Four joints in each signal column close with a 30° clockwise turn. This ring is the upper half of the joint, fixed for good in a PC collar. Heights are from the collar's rim; 80,000 a year.

Collar:
- Bore 54.1 mm at 4.5 mm high, 53.9 mm at 9.8 mm, where it has a seat.
- Key 2 mm wide at 130°, inward to radius 26.1 mm, from 7.2 mm up.

Part below, in the locked position:
- Deck at 4.5 mm; round spigot 47 mm across, up to 9.4 mm.
- Lugs 50 mm across at 60°, 180° and 300°, widths 10, 12 and 10 mm. Undersides at 7 mm, rising 2° counter-clockwise.
- Sprung cams at 0°, 120° and 240°, to radius 24.4 mm. They may be pushed in 0.8 mm, and must be relaxed at both ends of the turn.

A side push puts 92 N on one lug. The joint needs stops at both ends.

As a separate piece, the ring can have its lug grooves open at the top, so a two-plate injection mould forms them without an undercut. Clear PC lets a laser weld the ring to the PC collar, through an absorber printed on its top face.

The bore is 47.4 mm, 0.2 mm clear of the spigot all round. Each ledge is 2.5 mm thick under the middle of its lug and rises at 2°, so the turn pulls the joint tight. At 92 N its root sees 92 x 0.85 / 10.4 = 8 MPa in bending.

The entry slots are 0.4 mm wider than their lugs and have 45° mouths, which help the hand find them. The closed groove end stops the turn one way, and the slot's far wall the other.

Each cam runs along a track that ramps in to the bore, which pushes it in 0.7 mm. It then drops into a notch with 0.05 mm of play and relaxes. A 2.2 mm keyway sets the ring's angle in the collar.

The part in CadQuery (millimetres):

```python
"""Lock ring."""

import math
import cadquery as cq

collar_r = 30
draft = 0.8
lean = math.tan(math.radians(draft))
mouth_r = 27.1
deck_z = 4.5
spigot_r = 23.5
rim_r = 21
twist, play, lead_in, entry = 30, 0.2, 0.5, 0.8
lugs = {60: 10, 180: 12, 300: 10}  # angle and width; the wide one keys the joint
lug_r, lug_z = 25, 7
ramp = 2  # lugs and ledges rise by this angle, so that the turn draws the lock ring down on the deck
tongues = (0, 120, 240)
tongue_end = 1.2
cam_h = 0.9
cam_tip = 0.3
cam_flank = 65
key_w, key_angle = 2, 130
land_r = spigot_r + play
groove_r = lug_r + play
cam_r = spigot_r + cam_h
pad_z = 9.8
lock_r = mouth_r - pad_z * lean


def radial(angle, z):
    """A level workplane whose x points outward at that angle."""
    return cq.Workplane("XY", origin=(0, 0, z)).transformed(rotate=(0, 0, angle))


def turned(r, angle):
    return r * math.cos(math.radians(angle)), r * math.sin(math.radians(angle))


def ramp_plane(angle):
    """The slope on which a lug and its ledge meet."""
    return radial(angle, lug_z).transformed(rotate=(ramp, 0, 0))


def cam_plan(gap):
    """A detent's cam seen from above, or with a gap its notch; the steep flank resists unlocking."""
    root_r, depth = spigot_r - 0.1, cam_h + 0.1
    return [(cam_r + gap, -cam_tip - gap), (cam_r + gap, cam_tip + gap), (root_r, tongue_end + gap),
            (root_r, -cam_tip - gap - depth / math.tan(math.radians(cam_flank)))]


# The female half of the bayonet is welded into the collar, not moulded there on a collapsing core
ring = (
    cq.Workplane("XZ")
    .polyline([
        (land_r + entry, deck_z),
        (lock_r + (pad_z - deck_z) * lean, deck_z),
        (lock_r, pad_z),
        (land_r, pad_z),
        (land_r, deck_z + entry),
    ])
    .close()
    .revolve(360, (0, 0, 0), (0, 1, 0))
)

for angle, width in lugs.items():
    # groove over the rising ledge
    groove = (
        radial(angle, deck_z)
        .polyline([(0, 0), turned(2 * collar_r, -twist), (2 * collar_r, width / 2), (0, width / 2)])
        .close()
        .extrude(pad_z)
        .intersect(radial(angle, deck_z).circle(groove_r).extrude(pad_z))
        .intersect(ramp_plane(angle).rect(4 * collar_r, 4 * collar_r).extrude(pad_z))
    )
    ring = ring.cut(groove)

    # entry slot with a flared mouth
    low, high = -width / 2, width / 2 + 2 * play
    slot = (
        radial(angle - twist, deck_z + entry)
        .moveTo(rim_r, low)
        .lineTo(math.sqrt(groove_r**2 - low**2), low)
        .threePointArc((groove_r, 0), (math.sqrt(groove_r**2 - high**2), high))
        .lineTo(rim_r, high)
        .close()
    )
    throat = slot.val()
    mouth = throat.offset2D(entry, "intersection")[0].moved(cq.Location(cq.Vector(0, 0, -entry)))
    ring = ring.cut(slot.extrude(pad_z))
    ring = ring.cut(cq.Workplane(obj=cq.Solid.makeLoft([throat, mouth])))

    ledge_start = radial(angle - twist, lug_z).plane.toWorldCoords((land_r, high, 0))
    ring = ring.edges(cq.selectors.NearestToPointSelector(ledge_start.toTuple())).chamfer(lead_in)

for angle in tongues:
    # a cam's track, ramp and notch
    track = (
        radial(angle, 0)
        .polyline([(0, 0), turned(collar_r, -twist - 4), turned(spigot_r + play / 2, -1.5)])
        .close()
        .extrude(pad_z)
        .intersect(radial(angle, 0).circle(cam_r + play).extrude(pad_z))
    )
    notch = radial(angle, 0).polyline(cam_plan(play / 4)).close().extrude(pad_z)
    ring = ring.cut(track.union(notch))

keyway = radial(key_angle, lug_z).center(mouth_r, 0).rect(key_w + play, key_w + play).extrude(pad_z)
ring = ring.cut(keyway)

result = ring
```
